A book-like bag is shut by flaps that wrap round its open edges, and this one closes the long side opposite the spine. It is sewn to the back of the cover, 5 mm from the edge, and fastens on the back of the other leaf. Both leaves are 9.5 mm thick and stand 48 mm apart when shut. A tube handle bulges 17.5 mm beyond their edges and makes the way round about 12 mm longer. The loop tape on the other leaf is 750 x 25 mm and starts 5 mm from the edge; a hook tape of the same size goes on this flap. While the bag is open the flap lies on the cover's back, 1,315 mm high, between two end flaps that each take up 124 mm. It must keep out dirt and spray. 1,000 a year.

The depth is the way round the shut bag. I add 10 mm for the seam margins, 24 mm for the two leaves and their rounded edges, 48 mm for the gap and 12 mm for the handle. Another 17.5 mm reaches the middle of the loop tape, and 24.5 mm puts the hook tape clear of the flap's hem. That makes 136 mm.

For the length I take the cover's full height and 30 mm more at each end, 1,315 + 2 x 30 = 1,375 mm. A flap that fills only what the end flaps leave, 1,315 - 2 x 124 = 1,067 mm, would lie side by side with them when folded back, but it leaves an opening of about 124 mm at each corner when the bag is shut. Each is as wide as the 48 mm gap and lets in dirt and spray. The flap is sewn on only between the end flaps' seams, with those flaps turned out of the way. Its ends tuck in under the end flaps when the bag is shut. When it is open they are folded in, and the end flaps lie over them.

Nylon cloth of 0.5 mm folds easily round the handle. It is cut on the table and hemmed by 10 mm all round, because every edge is handled or sewn. The hem's corners are mitred.

CAD program (OpenSCAD, mm):

```openscad
// Side flap.

$fn = 96;

TUBE_D = 25.4 * 11 / 16;
RAIL_PITCH = 232;
RAIL_W = 9;
RAIL_WALL = 1.2;
TUBE_R = TUBE_D / 2;
GROOVE_W = RAIL_W - 2 * RAIL_WALL;
CARD_H = 240;
CARD_T = 1;
CARD_PLAY = 0.2;  // to the groove's rear lip
CARD_SEAT = RAIL_PITCH - RAIL_WALL;

function degrees(a) = a * 180 / PI;
function seat_error(a) = abs((CARD_H / a + CARD_T) * sin(degrees(a)) - CARD_SEAT);

least_error = min([for (k = [1:9999]) seat_error(k / 10000)]);
HALF_BOW = [for (k = [1:9999]) if (seat_error(k / 10000) == least_error) k / 10000][0];  // radians; both edges meet a floor
BOW_R = CARD_H / 2 / HALF_BOW - CARD_T / 2;  // inside
CARD_Y = GROOVE_W / 2 - CARD_PLAY - BOW_R * (1 - cos(degrees(HALF_BOW))) - CARD_T;  // crown
LEAF_H = 1320;
// coated nylon, every edge turned in
CLOTH_T = 0.5;
FOLD_R = 0.5;
SEAM = 10;
NOTCH = 1;
STIFFENER_T = 5;
PADDING_T = 3;
SLEEVE_PLAY = 0.5;  // of the stiffener, under the foam and inside the loose edges of the seam allowances
BOARD_PLAY = 1;
SPARES_T = 3;
TAPE_W = 25;
TAPE_T = 2;
TAPE_IN = 5;
// a closing flap's stitches from its edge, and its longer way round the board's handle
FLAP_SEAM = 5;
HANDLE_DETOUR = 12;
FLAP_TUCK = 30;  // at each end, in under the end flaps
LEAF_T = STIFFENER_T + SLEEVE_PLAY + PADDING_T + 2 * CLOTH_T;
// outside of a panel's turned-in edge, and of a hem
EDGE_R = LEAF_T / 4;
HEM_R = FOLD_R + CLOTH_T;
HEM_T = 2 * HEM_R;
FACE_H = LEAF_H - 2 * EDGE_R;
BAG_Y = TUBE_R + BOARD_PLAY + HEM_T;  // face of the board's leaf
FLAP_OUT = HEM_T + 2 * TAPE_T + CLOTH_T;  // a pocket, both tapes and the flap
SHUT_GAP = BAG_Y - CARD_Y + FLAP_OUT + SPARES_T;  // from face to face, over the bowed cards and full pockets
TAPE_EDGE = HEM_R + SEAM + 1 + TAPE_W / 2;  // a hook tape's middle from the free edge of its flap
END_FLAP_H = round(2 * (FLAP_SEAM + LEAF_T + EDGE_R) + SHUT_GAP + TAPE_IN + TAPE_W / 2 + TAPE_EDGE);  // round the shut bag to the loop tape
SIDE_FLAP_H = END_FLAP_H + HANDLE_DETOUR;

eps = 0.01;

function arc(r, from, to, step) =
    [for (a = [from:step:to]) [r * cos(a), HEM_R + r * sin(a)]];

// A seam allowance along x, folded up from +y; mitred, as it lies back over the cloth.
module turned_edge(length) {
    step = 360 / $fn;
    intersection() {
        rotate([90, 0, 90])
            linear_extrude(length + 2 * eps, center = true)
                polygon(concat(
                    [[-eps, 0]],
                    arc(HEM_R, -90, 90, step),
                    [[-SEAM - eps, HEM_T], [-SEAM - eps, HEM_T - CLOTH_T]],
                    arc(FOLD_R, 90, -90, -step),
                    [[-eps, CLOTH_T]]
                ));
        translate([0, 0, -eps])
            linear_extrude(HEM_T + 2 * eps)
                polygon([
                    [length / 2, HEM_R + eps],
                    [length / 2, 0],
                    [length / 2 - SEAM, -SEAM],
                    [-length / 2 + SEAM, -SEAM],
                    [-length / 2, 0],
                    [-length / 2, HEM_R + eps]
                ]);
    }
}

width = FACE_H + 2 * FLAP_TUCK - 2 * HEM_R;
height = SIDE_FLAP_H - 2 * HEM_R;

module cloth() {
    translate([-width / 2, -height / 2, 0])
        cube([width, height, CLOTH_T]);
    for (angle = [0, 180]) {
        // long edge
        rotate([0, 0, angle])
            translate([0, height / 2, 0])
                turned_edge(width - 2 * NOTCH);
        // short edge
        rotate([0, 0, angle + 90])
            translate([0, width / 2, 0])
                turned_edge(height - 2 * NOTCH);
    }
}

cloth();
```
